- Passes a gearmotor's torque to a parallel shaft in the palm of a prosthetic hand. One of the five sits on a driven shaft instead.
- Datum: face of the motor plate, on the shaft's axis; distances point away from the plate.
- Shafts: 2.98 mm, ending 7 mm out. A flat 1.1 mm from the axis covers at least the last 3.6 mm.
- Mating gear: 37 teeth, module 0.4, 20°, axis 14.8 mm away, teeth from 0.4 to 3.4 mm out. The ratio is 1:1.
- A bush flange stands 0.3 mm out from the plate.
- Equal gears turn side by side on axes 16 mm apart.
- Torque: up to 0.45 N m at 26 rpm, or 0.052 N m at 1010 rpm.
- It must come off for service.
- In oil or grease, under a cover; 100 a year.

One gear for five places must fit the shaft with the shortest flat, which covers only the last 3.6 mm. The teeth take the first 3 mm, next to the plate. An 8 mm hub, 3.6 mm long, sits over that flat and carries an M2.5 set screw, so the gear comes off with a key.

The tooth count follows from the mating gear. The tips reach 15.6 mm, which leaves 0.4 mm between neighbours on 16 mm axes.

At 0.45 N m the teeth carry 61 N, about 135 MPa at the root over 3 mm of width. C45 steel takes that without hardening, and it holds the set screw's short thread better than bronze would.

The blank is turned and reamed to 3 mm, then hobbed on its bore so that the teeth run true to the shaft. It is blackened against rust.

The model, in CadQuery:

```python
"""Pinion. The motor plate's face, the datum, lies at z = -4; away from the plate is toward -z."""

import math
import cadquery as cq

SIDES = (-1, 1)
LEAD = 0.3  # lead-in chamfer of seats and shaft ends


def turned(point, degrees):
    """A point of a plane, turned about the origin."""
    c, s = math.cos(math.radians(degrees)), math.sin(math.radians(degrees))
    return (point[0] * c - point[1] * s, point[0] * s + point[1] * c)


FLEXION_MOTOR_SHAFT = 3
MODULE, BACKLASH = 0.4, 0.04
TEETH = 37
GEAR_Z, HUB_D, HUB_END = (-7.4, -4.4), 8, -11
HUB_SET_Z = -8.9
HUB_SET_D, HUB_SET_DEPTH = 2.5, 3.2


def gear_teeth(teeth, z0, z1):
    """A spur gear with 20 degree involute teeth, one of them on +x."""
    pitch_r = MODULE * teeth / 2
    base_r, root_r, tip_r = pitch_r * math.cos(math.radians(20)), pitch_r - 1.25 * MODULE, pitch_r + MODULE

    def half_angle(r):
        roll = [math.tan(a) - a for a in (math.radians(20), math.acos(min(base_r / r, 1)))]
        return math.degrees((math.pi * MODULE / 2 - BACKLASH) / (2 * pitch_r) + roll[0] - roll[1])

    step = 360 / teeth
    profile = cq.Workplane("XY", origin=(0, 0, z0))
    for k in range(teeth):
        rise, fall = ([turned((r, 0), k * step + s * half_angle(r)) for r in (root_r, pitch_r, tip_r)] for s in SIDES)
        profile = profile.lineTo(*rise[0]) if k else profile.moveTo(*rise[0])
        profile = profile.threePointArc(rise[1], rise[2]).lineTo(*fall[2]).threePointArc(fall[1], fall[0])
    return profile.close().extrude(z1 - z0)


def make_pinion():
    hub = (
        cq.Workplane("XY", origin=(0, 0, HUB_END))
        .circle(HUB_D / 2)
        .extrude(GEAR_Z[0] - HUB_END)
        .faces("<Z")
        .edges()
        .chamfer(LEAD)
    )
    set_hole = (
        cq.Workplane("YZ", origin=(-HUB_D / 2, 0, HUB_SET_Z))
        .circle(HUB_SET_D / 2)
        .extrude(HUB_SET_DEPTH)
    )
    return (
        gear_teeth(TEETH, *GEAR_Z)
        .union(hub)
        .faces(">Z")
        .workplane(origin=(0, 0, 0))
        .cskHole(FLEXION_MOTOR_SHAFT, FLEXION_MOTOR_SHAFT + 2 * LEAD, 90)
        .cut(set_hole)
    )


result = make_pinion()
```
